A racing quadcopter's receiver has thin, limp aerials that would be cut if they hung into the propellers. This part holds one of them out straight behind the craft.

- The aerial is 1.1 mm thick and must slide in freely. Its tip lies 64.5 mm beyond the mouth of the seat.
- The seat in the craft's roof is 3.1 mm wide and 6.5 mm deep. Below it a 2 mm bore leads the aerial in.
- A soft cap with a 2.7 mm bore closes the outer end.
- Seen from above, the propellers pass 10 mm away.
- It must not screen 2.4 GHz radio.
- It is used outdoors and stored at up to 60 °C.
- Each craft has two: 200 a year.

Metal or carbon tube would be stiffer but would screen the aerial, so the tube is plastic. Clear polycarbonate stays stiff at 60 °C and is sold as extruded tube, which only has to be sawn to length.

The outside is 3 mm. That slips into the 3.1 mm seat, where a drop of silicone holds it, and stretches the 2.7 mm cap enough to grip. The bore is 2 mm, the same as the passage below the seat, so the aerial meets no step and has 0.9 mm of play. The wall is then 0.5 mm.

The length is 73 mm: 6.5 mm in the seat and 66.5 mm outside, which covers the aerial's tip by 2 mm.

The model, in build123d:

```python
"""Aerial tube."""

from build123d import *

AERIAL_D = 3
AERIAL_BORE = 2
AERIAL_IN = 6.5
AERIAL_OUT = 66.5

with BuildPart() as tube:
    with BuildSketch():
        Circle(AERIAL_D / 2)
        Circle(AERIAL_BORE / 2, mode=Mode.SUBTRACT)
    extrude(amount=AERIAL_IN + AERIAL_OUT)

result = tube.part
```
